- The backbone of a robotic welding torch: it closes the shock sensor, passes through the wrist's holder and grips the cable's plug. It carries 350 A, gas and the wire's liner.
- Datum: front face of the insulating spool that the holder grips; the spool comes in two halves, has a 24.1 mm bore and is 60 mm long. Midway along it a Ø4 × 8 dowel keys each half, on a line 15° off upright.
- The housing's rear face is 5 mm ahead, Ø48, with an M38 × 1.5 inside thread 12.5 mm long.
- A spring, 27 mm outside, must end 3 mm ahead of the datum; it pushes with up to 540 N. A sliding cup must stop 17 mm ahead.
- A Ø8 gas tube is held on the axis, 12 mm deep from the spring's seat; its held end is Ø8.04, for a press fit.
- The plug has a Ø15.95 shank and a Ø12.9 nose with an O-ring. Its shoulder seats 75.2 mm behind the datum. It reaches 32 mm ahead of that shoulder; the front 12 mm are the nose, with the O-ring 4 mm from its end.
- Loads: 12.6 N m of bending, 3.2 N m of twist.
- 1,500 a year.

One piece of brass bar does all three jobs, so the current crosses no extra joint. The front is an M38 × 1.5 spigot with a Ø48 flange that seats on the housing. Its end face stops the cup, and its 28 mm bore holds the spring. Tightened to 40 N m, the thread pulls with about 5 kN, ten times the spring.

In the spool the tube is Ø24. With the gas tube's 8 mm bore, 12.6 N m gives 9 MPa. Two blind holes take dowels that keep the spool from turning.

The rear is a Ø36 collar, bored 16 mm for the plug. A cross slit and a lengthwise saw cut free one side, which an M6 screw pinches. The gas seal gets its own 13 mm bore beyond the slits, with a 30° cone at its mouth, so the O-ring is squeezed only where the wall is whole. The clamp is drilled, tapped and slit last, since the slits weaken the collar.

CAD program (CadQuery, mm):

```python
"""Centre tube. Closes the sensor, carries the spool and ends in the cable clamp; about the spool's front face."""

import math
import cadquery as cq

BOND = 0.1  # play of a soldered or bonded seat
M6 = (6, 1)
M38F = (38, 1.5)
M6_CLEAR = 6.6
SHANK_D = 16
GAS_BORE = 6
SEAL_NOSE_D = 13
SEAL_LEAD_D, SEAL_LEAD_ANGLE = 14.2, 30
SEAL_LEAD_L = (SEAL_LEAD_D - SEAL_NOSE_D) / 2 / math.tan(math.radians(SEAL_LEAD_ANGLE))
CROSS_SLIT = 1.5
PIVOT_X = -56
HEEL_X = 6.5
DOWEL_D = 4
DOWEL_L = 8
HOUSING_D = 48
THRUST_BUSH_OUT = 0.5
GUIDE_FLOOR = 4.5
GUIDE_CUP = 28
SPRING_FITTED = 41.5
GUIDE_TUBE_D = 8
GUIDE_TUBE_PRESS_L = 12
THRUST_X = PIVOT_X + HEEL_X
GUIDE_X = THRUST_X + THRUST_BUSH_OUT
SPRING_X = GUIDE_X + GUIDE_FLOOR
CENTRE_TUBE_X, CENTRE_SPIGOT_L, CENTRE_FLANGE_L, CENTRE_TUBE_D = -17, 12, 3, 24  # six turns of its thread bear ten times their load
SPOOL_DOWEL_FOOT = 5.8
SPOOL_L = 60
SPOOL_ROLL = 15
CABLE_CLAMP_X, CABLE_CLAMP_D, CABLE_CLAMP_L, CABLE_SLIT, CABLE_SLIT_X = 60.2, 36, 15, 1.2, 61.5
CABLE_SCREW_X, CABLE_SCREW_Y, CABLE_SCREW_SEAT, CABLE_SCREW_POCKET, SAW_D = 69, -12.3, 6.4, 10.5, 40
PLUG_SOCKET_L = 33
PLUG_NOSE_L = 12
CLAMP_END_X = CABLE_CLAMP_X + CABLE_CLAMP_L
SAW_END = (CABLE_SLIT_X + CROSS_SLIT, 0.5 - SHANK_D / 2 - SAW_D / 2)


def half_section(*corners):
    """Half of a round piece about X, through corners (x, diameter); a third number is a chamfer."""
    points = []
    for i, (x, d, *size) in enumerate(corners):
        corner = cq.Vector(x, d / 2)
        if size:
            for near_x, near_d, *_ in (corners[i - 1], corners[(i + 1) % len(corners)]):
                along = (cq.Vector(near_x, near_d / 2) - corner).normalized()
                points.append(corner + along * size[0])
        else:
            points.append(corner)
    return cq.Workplane("XY").polyline(points).close()


def groove(x, width, rim_d, floor_d):
    """The four corners of a square groove."""
    return (x, rim_d), (x, floor_d), (x + width, floor_d), (x + width, rim_d)


def relief_d(thread):
    """The undercut behind an outside thread."""
    return thread[0] - 1.4 * thread[1]


def seal_lead(x, way):
    """The two corners of the cone that leads an O-ring into its bore, from a step at x."""
    return (x, SEAL_LEAD_D), (x + way * SEAL_LEAD_L, SEAL_NOSE_D)


flange, floor, socket = CENTRE_TUBE_X + CENTRE_SPIGOT_L, SPRING_X + SPRING_FITTED, CLAMP_END_X - PLUG_SOCKET_L
step, nose = flange + CENTRE_FLANGE_L, socket + PLUG_NOSE_L
centre = half_section(
    (CENTRE_TUBE_X, GUIDE_CUP, 0.3), (CENTRE_TUBE_X, M38F[0], 1), *groove(flange - 3, 3, M38F[0], relief_d(M38F))[:3], (flange, HOUSING_D, 0.3),
    (step, HOUSING_D, 0.5), (step, CABLE_CLAMP_D), (0, CABLE_CLAMP_D), (0, CENTRE_TUBE_D), (CABLE_CLAMP_X, CENTRE_TUBE_D),
    (CABLE_CLAMP_X, CABLE_CLAMP_D), (CLAMP_END_X, CABLE_CLAMP_D, 0.6), (CLAMP_END_X, SHANK_D, 0.6), (nose, SHANK_D), *seal_lead(nose, -1),
    (socket, SEAL_NOSE_D), (socket, GAS_BORE + 1, 1),
    (floor + GUIDE_TUBE_PRESS_L, GAS_BORE + 1), (floor + GUIDE_TUBE_PRESS_L, GUIDE_TUBE_D), (floor, GUIDE_TUBE_D, 0.3), (floor, GUIDE_CUP),
).revolve(360, (0, 0, 0), (1, 0, 0))

cross_slit = (
    cq.Workplane("XY", origin=(CABLE_SLIT_X, -CABLE_CLAMP_D, 0))
    .box(CROSS_SLIT, CABLE_CLAMP_D, CABLE_CLAMP_D, centered=(False, False, True))
)
# the saw's path
saw = (
    cq.Workplane("XY", origin=(SAW_END[0] + CABLE_CLAMP_L, SAW_END[1], 0))
    .slot2D(2 * CABLE_CLAMP_L + SAW_D, SAW_D)
    .extrude(CABLE_SLIT / 2, both=True)
)
centre = centre.cut(cross_slit).cut(saw)

screw = cq.Workplane("XY", origin=(CABLE_SCREW_X, CABLE_SCREW_Y, 0))
centre = (
    centre
    .cut(screw.circle(M6[0] / 2).extrude(CABLE_CLAMP_D / 2, both=True))
    .cut(screw.circle(M6_CLEAR / 2).extrude(CABLE_CLAMP_D))
    .cut(screw.workplane(offset=CABLE_SCREW_SEAT).circle(CABLE_SCREW_POCKET / 2).extrude(CABLE_CLAMP_D))
)

dowel = cq.Workplane("XY", origin=(SPOOL_L / 2, 0, SPOOL_DOWEL_FOOT)).circle((DOWEL_D + BOND) / 2).extrude(DOWEL_L)
for roll in (0, 180):
    centre = centre.cut(dowel.rotate((0, 0, 0), (1, 0, 0), SPOOL_ROLL + roll))

result = centre
```
